Between the two end pieces of a four-pole DC motor, a tubular part must hold the poles and return their flux, 1.43 mWb a pole. From its front face, an 83 mm front shield enters with a 69.96 mm register 3 mm long; at 84 mm the rear housing seats, with an 82 mm bore that laps the last 3 mm; and four pole pads, 68.5 mm long with backs of 71.94 mm diameter and keys 3.9 mm wide and 0.9 mm high, start at 3.5 mm on lines at 45, 135, 225 and 315°. A 2 mm dowel stands 3 mm into each end at 39 mm radius and 180°, the ends are clamped with 5 kN, peak torque is 7 Nm, the outside is exposed to splashes, and 3,000 are made a year.

Flux sets the wall. Half a pole's flux, 0.715 mWb, passes each way round, and 5.5 mm × 84 mm of mild steel S235 carries it at 1.55 T. The part is turned from tube, since both registers and the pole bore set the motor's air gap.

The bore is 72 mm, with a 70 mm land over the first 3.5 mm. That land centres the front shield and is also the stop for the pads, so one step does both jobs. At the rear the outside drops to 81.96 mm for the housing.

Four keyways, 4 mm wide and 1 mm deep in the pole bore, are broached right through. They lie on the pole centre lines, where the wall carries least flux. The dowel holes are 2.1 mm wide and 4 mm deep, drilled from the ends between two keyways. The outside is painted, with the fits masked.

The part in build123d (millimetres):

```python
"""Yoke. The keyways for the poles lie where the wall carries least flux; the dowel holes are drilled from the ends, between two of them."""

from math import cos, radians, sin
from types import SimpleNamespace
from build123d import *

SLIP = 0.04
EDGE = 0.5
LEAD_IN = 0.3
POLES = (45, 135, 225, 315)  # centre lines of the pole pads, and of their keyways
KEY_ANGLE = 180  # the dowels
DOWEL_SLIP_D = 2.1
DOWEL_DEPTH = 4
YOKE_DOWEL_R = 39
BODY_D, SHIELD_L = 83, 27.5
REGISTER_L = 3
YOKE_AT, YOKE_L = SHIELD_L, 84
YOKE_BORE, YOKE_LAND, YOKE_REGISTER_D = 72, 70, 82  # the poles stop against the land, which is also the front register
POLE_KEY_W = 4
POLE_KEY_H = 1
STACK = SimpleNamespace(at=31, length=67, d=53, bore=15, tooth=3.3, root=15, top=25.4, neck=25.9, mouth=1.8)


def polar(r, angle, z=0):
    return (r * cos(radians(angle)), r * sin(radians(angle)), z)


def rims(part, *places):
    """The round edges at each (diameter, z)."""
    circles = part.edges().filter_by(GeomType.CIRCLE)
    return [e for e in circles for d, z in places if abs(2 * e.radius - d) < 1e-3 and (e.arc_center - Vector(0, 0, z)).length < 1e-3]


def stepped(steps, bore=0):
    """Half the section of a stepped round, for the outside or the bore."""
    return [(bore / 2, steps[0][1]), *[(d / 2, z) for d, *ends in steps for z in ends], (bore / 2, steps[-1][2])]


register, step, land = YOKE_REGISTER_D - SLIP, YOKE_L - REGISTER_L - EDGE, STACK.at - YOKE_AT
with BuildPart() as yoke:
    with BuildSketch(Plane.XZ):
        Polygon(*stepped([(BODY_D, 0, step), (register, step, YOKE_L)]), align=None)
        Polygon(*stepped([(YOKE_LAND, 0, land), (YOKE_BORE, land, YOKE_L)]), align=None, mode=Mode.SUBTRACT)
    revolve(axis=Axis.Z)
    chamfer(rims(yoke, (BODY_D, 0), (YOKE_LAND, 0), (YOKE_BORE, YOKE_L)), EDGE)
    chamfer(rims(yoke, (register, YOKE_L)), LEAD_IN)
    with BuildSketch():
        with PolarLocations(YOKE_BORE / 2 + POLE_KEY_H, len(POLES), POLES[0]):
            Rectangle(POLE_KEY_W, POLE_KEY_W, align=(Align.MAX, Align.CENTER))
    extrude(amount=YOKE_L, mode=Mode.SUBTRACT)
    with Locations(*[polar(YOKE_DOWEL_R, KEY_ANGLE, z) for z in (0, YOKE_L)]):
        Cylinder(DOWEL_SLIP_D / 2, 2 * DOWEL_DEPTH, mode=Mode.SUBTRACT)

result = yoke.part
```
